- Closes the gear room under each rotor pod of a toy quadcopter. The aircraft also stands on four of these when its legs are off.
- Datum: the pod's flat underside and the rotor axis. Depths are downward.
- A round lip on the pod, 22.5 mm across and 1.2 mm deep, locates the part.
- Two 1.7 mm screws come from below: 14.2 mm outboard of the axis (10 mm long) and 20 mm inboard (8 mm long).
- Gear wheel on the axis: 19 mm across, down to 6.9 mm. Its shaft's head, 3 mm across, ends at 7.7 mm.
- Motor socket 10.95 mm inboard: 9.1 mm across, down to 4.6 mm. Pinion teeth end at 6.65 mm. The 1 mm motor shaft and its 2.4 mm hub end at 7.8 mm.
- A camera hangs 16.5 mm below the datum and needs 5 mm to the floor.
- Landing load 3 N each. The gear room needs air.
- 200,000 a year.

Gear cover and foot become one polypropylene moulding with 0.9 mm walls, which gives in a hard landing.

The cup is 24.8 mm across and slips over the pod's lip. A bulge on its inboard side makes room for the motor socket. The motor shaft would touch the floor there, so it gets a 3.2 mm hole, which also vents.

Below the cup a hollow cone narrows from 16 mm to a rounded tip 23.5 mm under the pod. That leaves the camera 7 mm above the floor.

Four arched windows in the cone let air into the gear room and save weight. Each fans outward from the axis. The cone's wall slopes 20° to the mould's pull, so the mould's core can meet the cavity in the opening and no side slides are needed. The price is that sand can get in too.

Two ears carry the screws, each tied to the cup by a rib. Their seats are 3.5 mm and 1.5 mm below the pod, which suits the two screw lengths.

The part in CadQuery (millimetres):

```python
"""Foot. The origin is on the rotor axis, 4.5 mm above the pod's flat underside; z points up and y outboard."""

import math
import cadquery as cq

FINE_DRAFT = 0.6  # ribs, bosses and bores
SMALL_SCREW, SCREW, PAD_SCREW = 1.4, 1.7, 2.2
CLEAR = {SMALL_SCREW: 1.6, SCREW: 2.0, PAD_SCREW: 2.5}
POD_BOTTOM = -4.5
POD_SCREW_YS = (14.2, -20)
MODULE = 0.3
WHEEL_TEETH = 62
PINION_TEETH = 11
MOTOR_Y = -MODULE * (WHEEL_TEETH + PINION_TEETH) / 2
MOTOR_FACE = -8.3
SHAFT_HOLE_D = 3.2
FOOT_TIP, FOOT_ROOT, FOOT_TIP_R, FOOT_ROOT_R, CUP_R, FOOT_WALL = -28, -13, 2.6, 8, 12.4, 0.9
WINDOW_BOTTOM, WINDOW_WIDEST, WINDOW_SPRING, WINDOW_TOP, WINDOW_ANGLES = -25.7, -20.2, -17.5, -15.6, (58, 69)
BULGE_R, FOOT_EAR_D, FOOT_EAR_ZS = 5.8, 3.8, (-8, -6)


def lean(height, angle=FINE_DRAFT):
    return abs(height) * math.tan(math.radians(angle))


def post(d, root, tip):
    """A drafted round along z, d across at its tip and wider at its root."""
    direction = cq.Vector(0, 0, math.copysign(1, tip - root))
    return cq.Workplane(obj=cq.Solid.makeCone(d / 2 + lean(tip - root), d / 2, abs(tip - root), cq.Vector(0, 0, root), direction))


def bore(d, start, end):
    return cq.Workplane("XY", origin=(0, 0, start)).circle(d / 2).extrude(end - start)


def rib(width, length, root, tip):
    """A drafted block along z, width by length at its tip."""
    more = 2 * lean(tip - root)
    return (
        cq.Workplane("XY", origin=(0, 0, root))
        .rect(width + more, length + more)
        .workplane(offset=tip - root)
        .rect(width, length)
        .loft(ruled=True)
    )


def turned(profile):
    """A body of revolution about z through (r, z); a third number rounds that corner."""
    points = [p[:2] for p in profile]
    sketch = cq.Sketch().polygon(points + points[:1])
    for r, z, radius in (p for p in profile if len(p) == 3):
        sketch = sketch.reset().vertices(cq.selectors.NearestToPointSelector((r, z, 0))).fillet(radius)
    return cq.Workplane("XZ").placeSketch(sketch.reset()).revolve(360, (0, 0, 0), (0, 1, 0))


def foot_outside(inward=0.0):
    """Foot, gear cup and the bulge under the motor; with inward, the room inside them."""
    top, floor = POD_BOTTOM + inward, FOOT_ROOT + inward
    cup = turned([
        (0, FOOT_TIP + inward),
        (FOOT_TIP_R - 0.7 * inward, FOOT_TIP + inward, 2.6 - inward),
        (FOOT_ROOT_R - 0.7 * inward, floor),
        (CUP_R - 0.3 - inward, floor, 3.7 - inward),
        (CUP_R - inward, top),
        (0, top),
    ])
    bulge = turned([
        (0, floor + 0.3),
        (BULGE_R - 2.6 - 0.6 * inward, floor + 0.3),
        (BULGE_R - 0.1 - inward, MOTOR_FACE - 1.3 + 0.3 * inward, 2 - inward),
        (BULGE_R - inward, top),
        (0, top),
    ])
    return cup.union(bulge.translate((0, MOTOR_Y, 0)))


def foot_window(x):
    """A window's outline at that distance from the axis, from which it fans out."""
    # Its sides stand upright under the arch, for the shut-off
    low, high = (x * math.tan(math.radians(angle / 2)) for angle in WINDOW_ANGLES)
    side = [(0, WINDOW_BOTTOM), (0.9 * low, WINDOW_BOTTOM), (low, WINDOW_BOTTOM + 1.1), (high, WINDOW_WIDEST), (high, WINDOW_SPRING), (0.85 * high, WINDOW_TOP), (0, WINDOW_TOP)]
    right, left = ([cq.Vector(x, s * y, z) for y, z in side] for s in (1, -1))
    curves = [cq.Edge.makeBezier(half[k:k + 3]) for half in (right, left) for k in (0, 4)]
    lines = [cq.Edge.makeLine(*half[k:k + 2]) for half in (right, left) for k in (2, 3)]
    return cq.Wire.assembleEdges(curves + lines)


foot = foot_outside()
for y, seat in zip(POD_SCREW_YS, FOOT_EAR_ZS):
    foot = foot.union(post(FOOT_EAR_D, POD_BOTTOM, seat).translate((0, y, 0)))
    foot = foot.union(rib(2, 3.4, POD_BOTTOM, seat + 0.3).translate((0, y - math.copysign(2, y), 0)))
foot = foot.cut(foot_outside(FOOT_WALL))
for y in POD_SCREW_YS:
    foot = foot.cut(bore(CLEAR[SCREW], FOOT_EAR_ZS[0] - 0.5, POD_BOTTOM).translate((0, y, 0)))
# room for the motor's shaft, and a vent
foot = foot.cut(bore(SHAFT_HOLE_D, FOOT_ROOT - 1, FOOT_ROOT + 2).translate((0, MOTOR_Y, 0)))
window = cq.Workplane(obj=cq.Solid.makeLoft([foot_window(x) for x in (1.5, FOOT_ROOT_R)], True))
for angle in (0, 90, 180, 270):
    foot = foot.cut(window.rotate((0, 0, 0), (0, 0, 1), angle))

result = foot
```
